A pool robot's lid is held shut at its front edge by a latch that one finger lifts. 30,000 are needed a year.

Positions in mm: x from the centre plane, y rearward, z up from the ground.

- Pivots in two open slots of the lid, 5.8 wide, at y −108, z 245.5, x ±67 to ±70.6. The top panel, 2.5 thick, lies over the slots and keeps the pivots in.
- Catches under the fixed shell, whose underside is at z 236.5, through two slots at x ±19 to ±36; the edge to catch is at y −109.
- Fills an opening in the top panel: half width 66.5 at y −128 and 63 at y −86, rear corners of radius 15. The panel's face is at z 253.4 over the pivot, rises 6.6° rearward and is crowned to a radius of 1000.
- A spring 7 across, 15 long when fitted, pushes up with about 3 N from the lid's deck at z 236, y −93.
- Swings 16° to open, and snaps shut when the lid is pushed down.
- Holds 50 N of lift on the lid. Sun and pool water.

The face is part of the visible lid, so it follows the panel's crown and is moulded in ASA like any outer skin that stands in the sun.

Two hooks, 15 mm wide, bite 1.8 mm under the shell. The middle of the bite lies 0.1 mm from the pivot's line, so a pull on the lid hardly turns the latch. At 16° the hooks clear the edge by about 0.8 mm. Their lead-in steepens toward the tip, because the latch tilts as it rides over the edge.

The hooks sit about 41 mm inboard of the pivots. A rib from cheek to cheek carries their load: 25 N × 41 mm gives about 38 MPa if it worked alone, and the 2.5 mm skin above it shares that. Two further ribs are the stops: their tails meet the top panel when shut, their heels the deck when open. A slide from the rear forms the hooks' throats.

The part in build123d (millimetres):

```python
"""Latch. Lifting its front edge swings the hooks out from under the fixed shell. A beam carries the hooks' load to the pivots."""

import math
from build123d import *

WALL = 2.5
DRAFT = 1
FINE = 0.6  # draft of ribs, bores and long walls
PLAN = [(0, -224), (58, -223), (108, -219), (147, -207), (170, -179), (177, -130), (179, -62), (179, 10), (179, 78), (175, 140), (158, 184), (113, 200), (56, 203), (0, 204)]
DECK_Z, SHELF_Z = 236, 239
LID = [(0, -128), (34, -126), (65, -121), (89, -116), (103, -106), (108, -88), (108, -58), (105, 0), (99, 45), (90, 74), (76, 89), (57, 95), (30, 96), (0, 96)]
LID_AT = (27, 269)
LID_TILT = 6.6
LID_R = 1000
PADDLE = [(-67, -145), (67, -145), (62, -87, 14), (-62, -87, 14)]
LATCH_AT, LATCH_PIN, LATCH_SWING, CRADLE_X = (-108, 245.5), 5.5, 16, (67, 72)
LATCH_BEAM, LATCH_FOOT = (-4.3, -2.3), 4.4  # rib from cheek to cheek: its faces in y and its foot, from the pivot
HOOK_X = (20, 35)
HOOK_BITE = 1.8
HOOK_LEAD = ((3.2, 3.6), (1.4, 2.1), (0, 0.5))  # the lead-in steepens toward the tip: each corner back from the tip and down from the catch
SPRING_Y = -93
SPRING_D = 7
SPRING_LENGTH = 15


def lean(height, draft=DRAFT):
    return abs(height) * math.tan(math.radians(draft))


def both(*shapes):
    return [*shapes, *(s.mirror(Plane.YZ) for s in shapes)]


def oblong(width, length, r=0, at=(0, 0)):
    return [(at[0] + i * width / 2, at[1] + j * length / 2, r) for i, j in ((-1, -1), (1, -1), (1, 1), (-1, 1))]


def span(x0, x1, y0, y1, r=0):
    return oblong(abs(x1 - x0), abs(y1 - y0), r, ((x0 + x1) / 2, (y0 + y1) / 2))


def outline(corners, z=0, inset=0):
    """A closed outline through corners (x, y, radius), listed anticlockwise, moved inward by inset."""
    points, turns = [Vector(*c[:2], z) for c in corners], []
    for k, corner in enumerate(corners):
        a, b = (points[k] - points[k - 1]).normalized(), (points[(k + 1) % len(points)] - points[k]).normalized()
        way, inward = math.copysign(1, a.cross(b).Z), Vector(0, 0, 1).cross(a + b) / (1 + a.dot(b))
        tip = points[k] + inward * inset
        if len(corner) > 2 and corner[2]:
            r = max(corner[2] - way * inset, 0.2)
            reach, centre = r * abs(a.cross(b).Z) / (1 + a.dot(b)), tip + inward * (way * r)
            turns.append((tip - a * reach, centre + (tip - centre).normalized() * r, tip + b * reach))
        else:
            turns.append((tip,))
    edges = []
    for before, turn in zip(turns[-1:] + turns, turns):
        edges += [Edge.make_line(before[-1], turn[0]), *([Edge.make_three_point_arc(*turn)] if len(turn) > 1 else [])]
    return Wire(edges)


def prism(corners, z0, z1, draft=DRAFT, inset=0):
    """An outline at z0, drawn to z1, narrowing by its draft."""
    if not draft:
        return Solid.extrude(Face(outline(corners, z0, inset)), (0, 0, z1 - z0))
    return Solid.make_loft([outline(corners, z0, inset), outline(corners, z1, inset + lean(z1 - z0, draft))], ruled=True)


def across(corners, x0, x1, draft=0, inset=0):
    """A side outline (y, z), drawn along x."""
    return Plane.YZ * prism(corners, x0, x1, draft, inset)


def web(corners, x0, x1, root, tip):
    """A rib with a side outline (y, z), between x0 and x1 at its root and thinning toward its tip."""
    return across(corners, x0 - 1, x1 + 1) & prism(span(x0, x1, -300, 300), root, tip, 0.55)


def turned(*profile):
    """A profile (diameter, z), revolved about z."""
    return Solid.revolve(Face(Wire.make_polygon([(d / 2, 0, z) for d, z in profile])), 360, Axis.Z)


def peg(d, z0, z1, at=(0, 0), draft=FINE):
    """A round boss or core pin, d across at z0, narrowing toward z1."""
    return Pos(*at) * turned((0, z0), (d, z0), (d - 2 * lean(z1 - z0, draft), z1), (0, z1))


STATIONS = [sum(math.dist(a, b) for a, b in zip(PLAN[:k], PLAN[1:])) for k in range(len(PLAN))]


def each(value):
    return value if isinstance(value, list) else [value] * len(PLAN)


def rail(points):
    """The left half of a ring."""
    points = [Vector(p) for p in points]
    speed = lambda a, b: abs(points[a].X - points[b].X) / abs(STATIONS[a] - STATIONS[b])
    return Edge.make_spline(points, [(speed(0, 1), 0, 0), (-speed(-1, -2), 0, 0)], parameters=STATIONS, scale=False)


def ring(inset, z, plan=PLAN):
    """The stations of a plan, moved inward and lifted."""
    plan = [tuple(p)[:2] for p in plan]
    flat = rail(plan).geom_adaptor()
    ways = [Vector(*flat.DN(s, 1).Coord()).normalized() for s in STATIONS]
    return [Vector(p[0] - w.Y * d, p[1] + w.X * d, h) for p, w, d, h in zip(plan, ways, each(inset), each(z))]


def hull(*rings):
    """The solid ruled through rings; the first and the last are flat."""
    halves = [rail(points) for points in rings]
    return Solid.make_loft([Wire([half, half.mirror(Plane.YZ)]) for half in halves], ruled=True)


def lid_z(x, y):
    return LID_AT[1] + lean(1, LID_TILT) * (y - LID_AT[0]) - x * x / (2 * LID_R)


def crown(drop):
    """All that lies under the lid's crowned face, lowered by drop."""
    arch = Wire([Edge.make_three_point_arc(*((x, -170, lid_z(x, -170) - drop) for x in (-140, 0, 140))), *Wire.make_polygon([(x, -170, z) for x, z in ((140, lid_z(140, -170) - drop), (140, 150), (-140, 150), (-140, lid_z(140, -170) - drop))], close=False).edges()])
    return Solid.extrude(Face(arch), (0, 300, lean(300, LID_TILT)))


def lid_body(wall):
    """The lid's outline with its bevelled edge."""
    level = lambda inset, drop: [Vector(p.X, p.Y, lid_z(p.X, p.Y) - drop) for p in ring(inset, 0, LID)]
    return hull(ring(wall - 4.6, 220, LID), level(wall - 4, 4.6 + 0.4 * wall), level(wall + 0.9, 0.4 * wall - 1), ring(wall + 1.4, 290, LID)) & crown(wall)


y, z = LATCH_AT
tip, catch = y - 1 + HOOK_BITE, SHELF_Z - WALL - 0.2
lead = [(tip - back, catch - down) for back, down in HOOK_LEAD]
with BuildPart() as latch:
    add(lid_body(0) & prism(PADDLE, 230, 270, 0) & hull(ring(0.5, 230, LID), ring(1.2, 270, LID)))
    add(crown(WALL), mode=Mode.SUBTRACT)
    within = crown(WALL / 2)
    cheek = prism([(60.6, y - 5), (64.25, y - 5), (63.4, y + 5), (60.6, y + 5)], 254, z - LATCH_FOOT, FINE)
    beam = prism(span(-62, 62, y + LATCH_BEAM[0], y + LATCH_BEAM[1]), 254, z - LATCH_FOOT, FINE)
    hook = web([(y - 5, 258), (y - 4.6, catch - 3), *lead, (tip, catch), (y - 1.4, catch), (y - 1.4, 258)], *HOOK_X, 259, 230)
    heel = (DECK_Z - z + 22 * math.sin(math.radians(LATCH_SWING))) / math.cos(math.radians(LATCH_SWING))
    rib = web([(y - 3.2, 260), (y - 3, z), (y + 22, z + heel), (y + 25, z + 3), (y + 25.2, 260)], 12, 14.2, 261, 238)
    add(both(rib & (crown(WALL + 0.05) + (within & prism(PADDLE, 230, 270, 0)))))  # its tail stops on the top panel, its heel on the lid's deck
    add([s & within for s in (*both(cheek, hook), beam, peg(SPRING_D + 3.4, 260, DECK_Z + SPRING_LENGTH - 2, (0, SPRING_Y)))])
    add(both(Plane.YZ * peg(LATCH_PIN + 0.15, 62, CRADLE_X[1], LATCH_AT)))
    add(peg(SPRING_D + 0.9, DECK_Z, DECK_Z + SPRING_LENGTH, (0, SPRING_Y)), mode=Mode.SUBTRACT)

result = latch.part
```
